Under a robot that backs out of a room hangs a mop, and this is the carrier of its felt pad. Take the middle of its underside as datum, x to the machine's right, with −y leading. The pad, on hook tape, covers 500 × 60 mm and must ride over door strips. Above it a dovetail track, 500 long and 34 wide at its foot, holds it by four small guides, welded on at x = ±150 with feet from y = ±18.8 to ±25.8. It slides out to the right by hand, and must not push through to the left. A sprung 4.5 mm ball at x = −125 keeps it in. The floor force is 15 N, in disinfectant. One per machine, 20 a year.

Force is small; the piece must be light, wet-proof and easy to draw out. I cut it from 1.2 mm 5052 aluminium, which folds well, takes the welded guides and can be anodised.

The leading edge rises at 40° over 24 mm, so the pad climbs a strip about 15 mm high instead of catching on it. The bend has a 10 mm radius, which lets thick felt follow it. It starts 26 mm from the middle, just clear of the guides' feet.

At the right end a tab 40 mm wide is folded up to 22 mm as a grip. It also stands across the end of the track with 2.4 mm to spare, so it is the stop against pushing too far.

A 3 mm hole at x = −125 lets the ball drop in partway, which holds the sole but yields to a pull. Outer corners are rounded to 5 mm for the hand.

The part in FreeCAD (millimetres):

```python
"""Mop sole."""

import math
import FreeCAD as App
import Part
from FreeCAD import Vector

SOLE = (500, 60)
SOLE_T = 1.2
SOLE_RAMP = 24
RAMP_ANGLE = 40
RAMP_R = 10
GRIP = (40, 22)
PLUNGER_X = -125
DETENT_HOLE = 3  # the ball lets go at about 30 N


def polar(radius, degrees):
    return radius * math.cos(math.radians(degrees)), radius * math.sin(math.radians(degrees))


def bend_radius(t):
    return t if t < 3 else t + 1


def folded(path, t, radius=None):
    """The section of a sheet with one fold to the left: one face follows the path, and the metal lies to its left."""
    start, bend, end = path
    radius = radius or bend_radius(t)
    a = (bend - start).normalize()
    b = (end - bend).normalize()
    left_a = Vector(-a.y, a.x, 0)
    left_b = Vector(-b.y, b.x, 0)
    middle = (left_a + left_b).normalize()
    centre = bend + (left_a + left_b) * ((radius + t) / (1 + a.dot(b)))
    outer = [centre - n * (radius + t) for n in (left_a, middle, left_b)]
    inner = [centre - n * radius for n in (left_a, middle, left_b)]
    back_start = start + left_a * t
    back_end = end + left_b * t
    section = [
        Part.LineSegment(start, outer[0]),
        Part.Arc(outer[0], outer[1], outer[2]),
        Part.LineSegment(outer[2], end),
        Part.LineSegment(end, back_end),
        Part.LineSegment(back_end, inner[2]),
        Part.Arc(inner[2], inner[1], inner[0]),
        Part.LineSegment(inner[0], back_start),
        Part.LineSegment(back_start, start),
    ]
    return Part.Face(Part.Wire([curve.toShape() for curve in section]))


def sledge():
    """The face between sole and pad, from the tip of the leading ramp to the trailing edge."""
    y, z = polar(SOLE_RAMP, 180 - RAMP_ANGLE)
    return [Vector(-SOLE[1] / 2 + y, z, 0), Vector(-SOLE[1] / 2, 0, 0), Vector(SOLE[1] / 2, 0, 0)]


grip = SOLE[0] / 2 + 3 * SOLE_T

# the sole, its section in the YZ plane
section = folded(sledge(), SOLE_T, RAMP_R)
section.Placement = App.Placement(
    Vector(-SOLE[0] / 2, 0, 0),
    App.Rotation(Vector(0, 1, 0), Vector(0, 0, 1), Vector(1, 0, 0)),
)
sole = section.extrude(Vector(SOLE[0], 0, 0))
corners = [e for e in sole.Edges if e.Length < 2 * SOLE_T and abs(e.CenterOfMass.y) > SOLE[1] / 2 - 1]
sole = sole.makeFillet(5, corners)

# the upright grip, its section in the XZ plane
section = folded([Vector(SOLE[0] / 2, 0, 0), Vector(grip, 0, 0), Vector(grip, GRIP[1], 0)], SOLE_T)
section.Placement = App.Placement(Vector(0, -GRIP[0] / 2, 0), App.Rotation(Vector(1, 0, 0), 90))
tab = section.extrude(Vector(0, GRIP[0], 0))
corners = [
    e for e in tab.Edges
    if e.CenterOfMass.z > GRIP[1] - 0.01 and abs(e.CenterOfMass.y) > GRIP[0] / 2 - 0.01
]
tab = tab.makeFillet(5, corners)
sole = sole.fuse(tab).removeSplitter()

sole = sole.cut(Part.makeCylinder(DETENT_HOLE / 2, SOLE_T + 2, Vector(PLUNGER_X, 0, -1)))

result = sole
Part.show(result)
```
